- A delivery robot's top shelf is held from the front only; this is its load-bearing part. 100 a year.
- Datum: the robot's axis, y rearward; z 0 is the underside of a steel cross tube.
- Cross tube: 30 mm square with corners of 5 mm radius, centred at y -142.5, with M5 threads in its underside at x ±29 and ±86, y -137.5.
- Uprights stand at each end of the tube, from x 107 outward, y -157.5 to -127.5.
- On top, behind y -40, a plastic dish is glued: 207 mm outer radius, 1.7 mm wall.
- In front of the dish the plate must roof a hollow in the column's cover, up to 180 mm to each side. The hollow's front wall is an arc, at y -73 in the middle and y -43 at the sides.
- Leads to the head rise at (0, -108) and need 28 mm.
- Load: 10 kg at y 60; at worst at the rear rim, y 190.
- The underside is seen and gets wiped.

This is a cantilever, so the narrow root decides. Between the uprights a tongue can be 202 mm wide, 6 mm clear on each side. It bends most at the screws, whose four 5.5 mm holes leave 180 mm of that width. In 5 mm aluminium, 98 N at y 60 gives 98 x 197.5 / 750 = 26 MPa there. At the rear rim the same load gives about 43 MPa. Both are low for 5052.

The plate hangs under the tube. A load tips it about the front edge of the tube's flat underside, and the screws, behind the tube's middle, hold it up. With about 15 mm between the two, the rim load puts some 560 N on each of four M5 screws, which is easy for them.

Behind the uprights the plate widens to 180 mm on each side and so roofs the hollow. Under the dish it becomes a disc of 204.3 mm radius, 1 mm inside the dish's wall. A 28 mm hole passes the leads.

It is one flat laser cut, powder coated black, as it can be seen from below.

The model, in CadQuery:

```python
"""Top tray plate. Here z 0 is its own underside; the cross tube's underside lies on its top face, at z 5."""

import math

import cadquery as cq

SKIN = 3  # all covers cut from sheet
BEAD_R = 12
REAR_Y = -136.5
TRAY_RS = (222, 216, 207)
TRAY_WALL, TRAY_PLATE = 1.7, 5
TOP_TRAY_Y = -40
TRAY_PLAY = 0.6
POCKET_HALF = 180
TUBE = 30
UPRIGHT_Y = REAR_Y + BEAD_R - SKIN - TUBE / 2
FRAME_FRONT = UPRIGHT_Y - TUBE / 2
TONGUE_X, TONGUE_SCREW_XS, TONGUE_SCREW_OFF, TRAY_WAY = 101, (-86, -29, 29, 86), 5, (-108, 28)
LINER_Y = REAR_Y + BEAD_R
CLEAR = {3: 3.4, 4: 4.5, 5: 5.5, 6: 6.6}
TRAY_FRONTS = (LINER_Y + TRAY_PLAY, LINER_Y + TRAY_PLAY, TOP_TRAY_Y)


def tongue_screws(level):
    return [(x, UPRIGHT_Y + TONGUE_SCREW_OFF * (1 if level == 2 else -1)) for x in TONGUE_SCREW_XS]


level = 2

front = TRAY_FRONTS[level]
plate_r = TRAY_RS[level] - TRAY_WALL - 1
front_x = math.sqrt(plate_r**2 - front**2)

plate = (
    cq.Workplane("XY")
    .moveTo(front_x, front)
    .threePointArc((0, plate_r), (-front_x, front))
    # roof of the hollow under the tray
    .lineTo(-POCKET_HALF, front)
    .lineTo(-POCKET_HALF, front - 25)
    .lineTo(-TONGUE_X, LINER_Y)
    # tongue
    .lineTo(-TONGUE_X, FRAME_FRONT)
    .lineTo(TONGUE_X, FRAME_FRONT)
    .lineTo(TONGUE_X, LINER_Y)
    .lineTo(POCKET_HALF, front - 25)
    .lineTo(POCKET_HALF, front)
    .close()
    .extrude(TRAY_PLATE)
    .edges("|Z")
    .edges("<Y")
    .fillet(4)
)

# the way for the head's cables
plate = plate.faces(">Z").workplane(origin=(0, 0, 0)).pushPoints([(0, TRAY_WAY[0])]).hole(TRAY_WAY[1])

plate = plate.faces(">Z").workplane(origin=(0, 0, 0)).pushPoints(tongue_screws(level)).hole(CLEAR[5])

result = plate
```
